- Keep a taut elastic cord on the centre line of a finger's back, in a glove that resists closing.
- The cord is 4 mm thick, 3.6 mm when taut, and pulls up to 20 N. It slides lengthwise, and with the fingers spread it turns sideways here by up to 22°.
- The part is glued to a gloved finger 21 mm in diameter. Its centre sits 12 mm behind the middle joint, which bends 100°.
- The 21 mm knit begins 1 mm behind that centre; further back the finger is slimmer and gives no glue face.
- The cord must drop in from above, since its end is already knotted.
- The finger's underside has to stay soft for gripping.
- Dry rooms; 30 a year for index, middle and ring fingers alike.

Because the cord drops in from above and the finger grips below, the part is an arch with an open slot on top. It is laser-cut from 6 mm MDF, a flat profile that needs no tooling. At that thickness its front face stays 9 mm clear of the joint.

The inside radius is 10.5 mm, to sit on the finger, and the wall is 4.5 mm. The arch stops 5 mm above the finger's axis, so it wraps about 123° and leaves the underside free. Glue holds on the front 4 mm of its length, about 90 mm².

The slot is 5 mm wide, which lets a 4 mm cord slide. Lugs 3 mm thick and 4 mm high stand beside it, just above the taut cord. A 22° turn pushes one with 2 × 20 × sin 11° = 8 N, about 1.8 mm above its root. On a 6 × 3 mm section, less its rounded edges, that is about 1.6 MPa.

Corners are rounded to 0.6 mm, but the laser can do so in the flat profile only. The slot's edges at the front and rear faces, over which the cord slides and turns by up to 22° under 20 N, leave the laser square and would chafe it. So they are sanded by hand to the same 0.6 mm, on the slot's floor and up the inner side of both lugs, before the part is glued on. The arch's inside edges stay square, to keep the whole glue face.

The model, in build123d:

```python
"""Guide. The finger's axis is Z, toward the fingertip, and its back faces -Y. The rear face is at Z = 0, so the part's centre lies at Z = 3."""

from collections import namedtuple
from build123d import *

Digit = namedtuple("Digit", "knuckle slope guide lean pitch roll joints lift ring girth seams")
LONG_FINGER = (10, 0, (12, 36), (22, 0), 5.5, (10.5, 11.2, 10), (-1, 24))
DIGITS = {
    "thumb": Digit((-52.5, 3.5, 138), -16, (-56, 5, 155.3), -19, 18, 28, (15.5,), (31, -6), 4.5, (10.5, 10.7, 10.5), (-1,)),
    "index": Digit((-26, -3, 166), 4, (-24.5, 2, 195), -2, *LONG_FINGER),
    "middle": Digit((-1, -3, 168), 6, (6, 2, 199.5), 11.5, *LONG_FINGER),
    "ring": Digit((18, -3, 160), 12, (28, 2, 184.5), 24, *LONG_FINGER),
    "little": Digit((34, 0, 148.5), 12, (42.5, 2, 161), 54, 5, 0, (8, 20), (22, -13), 5, (9.5, 9.7, 9), (-2.5, 12.3)),
}
MDF = 6
GUIDE_WALL, GUIDE_SLOT, LUG_WIDTH = 4.5, 5, 3
LUG_HEIGHT = {"thumb": 6.5, "index": 4, "little": 4}
GUIDE_FOOT = {"thumb": -3, "index": 5, "little": 5}  # height of the arch's ends over the digit's axis: the thumb's wraps past it
CORNER = 0.6
FAR = 400
name = "index"

seat = DIGITS[name].girth[0]
crown, lug = seat + GUIDE_WALL, LUG_HEIGHT[name]
with BuildPart() as guide:
    with BuildSketch() as face:
        Circle(crown)
        Rectangle(GUIDE_SLOT + 2 * LUG_WIDTH, crown + lug, align=(Align.CENTER, Align.MAX))
        with Locations((0, -crown)):
            Rectangle(GUIDE_SLOT, 2 * lug, align=(Align.CENTER, Align.MAX), mode=Mode.SUBTRACT)
        Circle(seat, mode=Mode.SUBTRACT)
        with Locations((0, -GUIDE_FOOT[name])):
            Rectangle(FAR, FAR, align=(Align.CENTER, Align.MIN), mode=Mode.SUBTRACT)
        fillet(face.vertices().sort_by_distance((0, -crown - lug, 0))[2:], CORNER)  # all but the lugs' inner corners
    extrude(amount=MDF)
    # Sanded by hand, for the cord: the slot's edges at both faces. The rounding runs from the floor up each lug, and meets the inner corners' there.
    floor = guide.edges().filter_by(Axis.X).group_by(Axis.Y)[1]
    inner_corners = guide.edges().filter_by(Axis.Z).sort_by_distance((0, -crown - lug, 0))[:2]
    fillet([*floor, *inner_corners], CORNER)

result = guide.part
```
